A cleaning robot is lifted by two recessed hand grips, one in each side of its body. The body is a water tank, so each grip also closes a hole in the tank.

- Opening in the tank's side: 137 × 38 mm with round ends, long side level, through a 3.5 mm polyethylene wall.
- Round it, in the outer face, a rebate of 145 × 46 mm, 1.5 mm deep.
- Nothing may stand out of the body's face.
- Behind that face there is 30 mm of room, filled with water.
- Four gloved fingers must fit.
- Load: half of 51 kg (the robot's 26 kg and 25 L of water in its full tanks), doubled for jerks, so 500 N upward.
- The joint must stay watertight for life.
- 4,000 a year.

The grip must carry a hand and keep water in, so it is a closed cup with no holes. It is injection-moulded in HDPE because that welds to the polyethylene tank.

The inside is 131.6 × 32.6 mm and 22 mm deep, enough for four fingers. With a 2.5 mm wall the cup is 24.5 mm deep, inside the 30 mm allowed. Its sides taper by 0.6° to leave the mould and to enter the opening, and its floor edge is rounded, 8 mm outside and 5.5 mm inside, which keeps the wall even.

Outside, the cup is 136.6 × 37.6 mm at its mouth, 0.2 mm a side smaller than the opening. At the opening's own size, the taper alone would give it only 0.02 mm of play a side at the rebate's floor, less than an HDPE moulding of this length scatters, so it could jam before the flange seats.

A flange of 144.6 × 45.6 × 1.5 mm fills the rebate flush, with 0.2 mm of play a side. It is the welding surface: about 329 mm round and 3.8 mm wide, 1,250 mm². At 500 N the mean shear is 0.4 MPa, so tightness matters more than strength.

The model, in CadQuery:

```python
"""Grip, drawn mouth up: z = 0 is the body's outer face and +z points out of the body; in place, x is level and y points up."""

import cadquery as cq

DRAFT = 0.6  # degrees, of the grip's walls
GRIP_SIZE = (132, 33)  # with a wall all round, the opening in the tank
GRIP_DEPTH = 22
GRIP_WALL = 2.5
GRIP_PLAY = 0.2  # a side, of the cup in the opening and of the flange in the rebate
FLANGE_W, FLANGE_T = 4, 1.5  # width of the rebate, and thickness of the flange that is welded into it


def grip_outline(grow=0):
    length, width = (s + 2 * (GRIP_WALL + grow) for s in GRIP_SIZE)
    return cq.Workplane("XY").slot2D(length, width)


def grip_shape(inset=0):
    return (
        grip_outline(-inset - GRIP_PLAY)
        .extrude(inset - GRIP_DEPTH - GRIP_WALL, taper=DRAFT)
        .faces("<Z")
        .edges()
        .fillet(8 - inset)
    )


def make_grip():
    flange = grip_outline(FLANGE_W - GRIP_PLAY).extrude(-FLANGE_T)
    return grip_shape().union(flange).cut(grip_shape(GRIP_WALL))


result = make_grip()
```
